- Joins a drone's landing leg to the underside of the hull. A bent leg must be replaceable.
- Datum: the flat underside of the hull, on the aircraft's centreline; y points outboard.
- Hull side: four M3 screws from below, at x = ±15 mm and y = 149 and 182 mm, into solid metal.
- Leg: aluminium tube, 14 mm outside, in the plane x = 0. Its axis climbs inboard at 28 degrees from level and ends at y = 158.8 mm, 10.2 mm below the datum. A 3.2 mm cross hole lies 13 mm from that end.
- Load: 180 N upward at y = 417 mm at touchdown.
- Rain, mud and grit.
- Quantity: 1,200 a year.

The load works on a long lever: about the outer screw row it makes 180 N x 235 mm = 42 N m. With the rows 33 mm apart, each inner screw is pulled with about 640 N. That rules out a plastic foot, and the slanted bore suits milling from 6061-T6 bar: two set-ups for the outside and a tilted one for the seat. It is anodised against wet and grit.

The foot is 38 mm wide and 3 mm thick, just enough for the screw heads. Under it stands a lug 20 mm wide, which leaves 2 mm beside each head.

The tube sits 26 mm deep in a 14.1 mm bore, with 0.05 mm all round for adhesive, so a bent leg is changed together with its socket. The walls are about 3 mm at the sides and 2 mm below, and 4 mm of metal stays above the bore's inner end. One M3 screw crosses lug and tube and threads into the far wall.

The model, in build123d:

```python
"""Leg socket."""

import math
from build123d import *

HULL_Z = 473
M3_CLEAR = 3.4
BOND = 0.05
KEEL_Z = -48
TRACK = 834
SKID_D = 12
LEG_D = 14
LEG_LEAN = 6
LEG_FOOT = 60
LEG_R = 426
LEG_ARC = 56
LEG_HEAD = 32
TEE_WALL = 2.5
TUBE_HOLE = 3.2
SKID_Z = SKID_D / 2 + TEE_WALL
SEAT_DEPTH, LUG, LUG_H, LUG_L, LEG_PIN = 26, 20, 18, 28, 13
FOOT_W, FOOT_T, FOOT_BACK, FOOT_BOLT_X, FOOT_BOLT_Y = 38, 3, 145, 15, (149, 182)  # the screws stand in the foot's corners


def sin(a):
    return math.sin(math.radians(a))


def cos(a):
    return math.cos(math.radians(a))


FOOT_BOLTS = [(x, side * y) for side in (-1, 1) for y in FOOT_BOLT_Y for x in (-FOOT_BOLT_X, FOOT_BOLT_X)]
LEG_SLOPE = LEG_LEAN + LEG_ARC
LEG_UP, LEG_IN = Vector(0, -sin(LEG_LEAN), cos(LEG_LEAN)), Vector(0, -sin(LEG_SLOPE), cos(LEG_SLOPE))
SKID_AT = Vector(0, TRACK / 2, SKID_Z)
LEG_CENTRE = SKID_AT + LEG_UP * LEG_FOOT - Vector(0, cos(LEG_LEAN), sin(LEG_LEAN)) * LEG_R
LEG_TOP = LEG_CENTRE + Vector(0, cos(LEG_SLOPE), sin(LEG_SLOPE)) * LEG_R + LEG_IN * LEG_HEAD
SEAT_END = LEG_TOP - Vector(0, 0, HULL_Z + KEEL_Z)
SEAT_MOUTH = SEAT_END - LEG_IN * SEAT_DEPTH


def lug_outline():
    """The leg socket's lug from the side, as (y, z) below the keel."""
    out = Vector(0, cos(LEG_SLOPE), sin(LEG_SLOPE)) * LUG_H / 2
    upper, lower = SEAT_MOUTH + out, SEAT_MOUTH - out
    back = lower + LEG_IN * LUG_L
    return [(upper.Y, -FOOT_T), (upper.Y, upper.Z), (lower.Y, lower.Z), (back.Y, back.Z), (FOOT_BACK, -FOOT_T)]


lug, pin = lug_outline(), SEAT_END - LEG_IN * LEG_PIN
with BuildPart() as socket:
    with BuildSketch(Plane.YZ):
        Polygon((lug[-1][0], 0), (lug[0][0], 0), lug[0], lug[-1], align=None)
    extrude(amount=FOOT_W / 2, both=True, dir=(1, 0, 0))
    with BuildSketch(Plane.YZ):
        Polygon(*lug, align=None)
    extrude(amount=LUG / 2, both=True, dir=(1, 0, 0))
    with Locations(Plane(SEAT_MOUTH, z_dir=-LEG_IN)):
        Hole(LEG_D / 2 + BOND, SEAT_DEPTH)
    with Locations(*[(x, y, 0) for x, y in FOOT_BOLTS[4:]]):
        Hole(M3_CLEAR / 2, FOOT_T)
    with Locations(Plane(pin + Vector(LUG / 2, 0, 0), z_dir=(1, 0, 0))):
        Hole(1.5)
        Hole(TUBE_HOLE / 2, LUG / 2)

result = socket.part
```
